At its lower end a crane boom turns on a 50 mm pin, and one plate on each side ties the boom to that pivot. Take the pin's centre as datum, x along the boom and z up. The boom is a box 270 mm wide that starts at x = 0. Its sides are 4 mm thick and flat from z = 175 to 447; below that the belly curves away to z = 40. A bearing ring of 76 mm outside diameter is welded into the plate at the datum. The pedestal's cheeks stand 310 mm apart. The luffing ram can load each plate's bearing with 129 kN, nearly along the boom. The crane works outdoors; make 40 plates a year.

The pivot lies under the boom, while the only flat place to weld starts 175 mm higher. A flat plate on the boom's side can hang down past the curved belly and reach the pin. I make it of 10 mm S355, laser-cut; over both plates that is 290 mm, well inside the pedestal.

Round the bearing ring the eye has a radius of 70 mm and a hole of 76.4 mm. The two sides keep at least 2 × 31.8 × 10 = 636 mm², so 129 kN gives at most 203 MPa. The load runs along the boom, below the weld, so it bends the neck too. At z = 100 the plate is 255 mm wide, and 129 kN × 100 mm on 10 × 255² / 6 = 108 400 mm³ gives 119 MPa. Both stay under the 355 MPa at which S355 yields.

Above the eye the plate widens and runs forward to x = 845, tapering to 65 mm high, so the load enters the thin box over a long weld instead of at one spot. The underside follows a hollow of 80 mm radius, without a sharp corner at the neck. A window between z = 208 and 312 lies wholly on the flat side. It takes out weight and gives more edge to weld.

The part in FreeCAD (millimetres):

```python
"""Crane root plate, drawn flat about the pin's centre: x runs along the boom, y is the brief's z, and the thickness lies along z."""

import math
import FreeCAD as App
import Part
from FreeCAD import Vector

DOUBLER_T = 10
BEARER_GAP = 200
HUB = {30: (54, BEARER_GAP - 2), 40: (66, 40), 50: (76, 40), 60: (76, 40)}  # outside, length
WELD_GAP = 0.2


def polar(radius, angle, about=(0, 0)):
    return Vector(about[0] + radius * math.cos(math.radians(angle)), about[1] + radius * math.sin(math.radians(angle)), 0)


def outline(*corners):
    """A polygon; the third number rounds that corner."""
    arcs = []
    for before, (x, y, radius), after in zip(corners[-1:] + corners[:-1], corners, corners[1:] + corners[:1]):
        corner = Vector(x, y, 0)
        back = (Vector(before[0], before[1], 0) - corner).normalize()
        ahead = (Vector(after[0], after[1], 0) - corner).normalize()
        half = back.getAngle(ahead) / 2
        reach = radius / math.tan(half)
        middle = corner + (back + ahead).normalize() * (radius / math.sin(half) - radius)
        arcs.append((corner + back * reach, middle, corner + ahead * reach))
    edges = []
    for arc, following in zip(arcs, arcs[1:] + arcs[:1]):
        edges.append(Part.Arc(*arc).toShape())
        edges.append(Part.LineSegment(arc[2], following[0]).toShape())
    return Part.Face(Part.Wire(edges))


def lobed_outline(*nodes):
    """An outline drawn anticlockwise through corners (x, y) and round lobes (x, y, radius); a negative radius is a hollow."""
    nodes = [(*n, 0)[:3] for n in nodes]
    following = nodes[1:] + nodes[:1]
    outs = []
    for (x0, y0, r0), (x1, y1, r1) in zip(nodes, following):
        outs.append(math.degrees(math.atan2(y1 - y0, x1 - x0) - math.asin((r1 - r0) / math.hypot(x1 - x0, y1 - y0))) - 90)
    edges = []
    for (x0, y0, r0), (x1, y1, r1), out, turned in zip(nodes, following, outs, outs[1:] + outs[:1]):
        start, end = polar(r0, out, (x0, y0)), polar(r1, out, (x1, y1))
        edges.append(Part.LineSegment(start, end).toShape())
        if r1:
            sweep = (turned - out) % 360
            if r1 < 0:
                sweep -= 360
            edges.append(Part.Arc(end, polar(r1, out + sweep / 2, (x1, y1)), polar(r1, turned, (x1, y1))).toShape())
    return Part.Face(Part.Wire(edges))


thickness = Vector(0, 0, DOUBLER_T)
plate = lobed_outline((0, 0, 70), (235, 40, -80), (845, 120), (845, 185), (380, 430), (-20, 430), (-75, 310), (-75, 200)).extrude(thickness)
window = outline((45, 312, 12), (170, 208, 20), (500, 208, 14), (340, 312, 30)).extrude(thickness)
hole = Part.makeCylinder((HUB[50][0] + 2 * WELD_GAP) / 2, DOUBLER_T)

result = plate.cut(window).cut(hole)
Part.show(result)
```
